A robot's wrist hangs between the two cheeks of a fork, and on the side away from its drive it needs a pivot through which two leads can pass. Counting inward from the cheek's outer face, there is a 34 H7 bore 6 mm deep with four M3 threads on a 44 mm circle, then a 1.5 mm gap, then a 6804 bearing (20 × 32 × 7) in the wrist, whose inner ring is pressed on. A 5 mm stop pin, fixed in the cheek on the same circle midway between two screws, stands out 4 mm; the leads' plugs measure 12.2 mm across corners and go through a snap-in bush with 1 mm walls. The pivot sees about 100 N in quick moves, and 1,500 are wanted yearly.

The plugs set the bore: 12.2 mm through a bush with 1 mm walls needs more than 14.2 mm, so I take 15 mm. That leaves a 2.5 mm wall under the bearing's 20 mm bore. In C45 this is ample, as 100 N at 11 mm gives only about 2 MPa.

The piece is turned, with spigot and bearing seat in one chucking so that the wrist's axis stays true to the cheek. The seat is ground 13 µm oversize for the press fit, and the part is blackened.

A 52 mm flange, 3 mm thick, takes the four screws. The spigot fills the cheek's 6 mm with 0.03 mm of play. A 23.4 mm shoulder then bridges the 1.5 mm gap and touches only the bearing's inner ring. The stop pin passes through a 5.1 mm hole, so its blows go into the cheek and not into this flange. The wrist still pushes back through the bearing as hard as it presses on the pin: at the drive's peak of 11 N m that is 500 N at the pin's 22 mm radius, or about 10 MPa in the 2.5 mm wall. A wrist that meets the pin at speed strikes harder, but even ten times as much, about 100 MPa, is well under the 300 MPa or so at which C45 yields. The outer mouth of the bore is bevelled 1.5 mm.

The model, in CadQuery:

```python
"""Wrist journal."""

import math
import cadquery as cq

CLEAR = {3: 3.4, 4: 4.5, 5: 5.5, 6: 6.6}
PLAY = 0.03
PIN_PLAY = 0.1
LEAD_IN = 0.5
B6804 = dict(bore=20, width=7, shoulder=23.8, grip=0.013)
WRIST_JOURNAL = dict(bearing=B6804, flange=52, thick=3, circle=44, screw=3, spigot=34, bore=15)
CHEEK_WALL = 6
JOINT_GAP = 1.5
STOPS = {"J5": dict(radius=WRIST_JOURNAL["circle"] / 2, pin=5)}


def chamfered(points, size=0.4):
    """A half section with its square outside corners broken."""
    out, sense = [], math.copysign(1, sum(a[0] * b[1] - a[1] * b[0] for a, b in zip(points, points[1:] + points[:1])))
    for before, here, after in zip(points[-1:] + points, points, points[1:] + points[:1]):
        a = (cq.Vector(*here) - cq.Vector(*before)).normalized()
        b = (cq.Vector(*after) - cq.Vector(*here)).normalized()
        sharp = here[0] > 0 and sense * a.cross(b).z > 0.99
        out += [(here[0] - size * a.x, here[1] - size * a.y), (here[0] + size * b.x, here[1] + size * b.y)] if sharp else [here]
    return out


def journal_profile(journal):
    bearing, seat = journal["bearing"], -CHEEK_WALL - JOINT_GAP
    bore_radius = journal["bore"] / 2
    seat_radius = (bearing["bore"] + bearing["grip"]) / 2
    shoulder_radius = bearing["shoulder"] / 2 - 0.2
    spigot_radius = (journal["spigot"] - PLAY) / 2
    flange_radius = journal["flange"] / 2
    thick = journal["thick"]
    return chamfered([
        (bore_radius, seat - bearing["width"]),
        (seat_radius, seat - bearing["width"]),
        (seat_radius, seat),
        (shoulder_radius, seat),
        (shoulder_radius, -CHEEK_WALL),
        (spigot_radius, -CHEEK_WALL),
        (spigot_radius, 0),
        (flange_radius, 0),
        (flange_radius, thick),
        (bore_radius + 1.5, thick),
        (bore_radius, thick - 1.5),
    ])


profile = journal_profile(WRIST_JOURNAL)
stop = STOPS["J5"]
pin_hole = stop["pin"] + PIN_PLAY
top = cq.Workplane("XY", origin=(0, 0, WRIST_JOURNAL["thick"]))

piece = cq.Workplane("XZ").polyline(profile).close().revolve(360, (0, 0), (0, 1))

# screw holes
piece = (
    piece.copyWorkplane(top)
    .polarArray(WRIST_JOURNAL["circle"] / 2, 45, 360, 4)
    .hole(CLEAR[WRIST_JOURNAL["screw"]])
)

# stop pin hole
piece = (
    piece.copyWorkplane(top)
    .pushPoints([(stop["radius"], 0)])
    .cskHole(pin_hole, pin_hole + 2 * LEAD_IN, 90)
)

result = piece
```
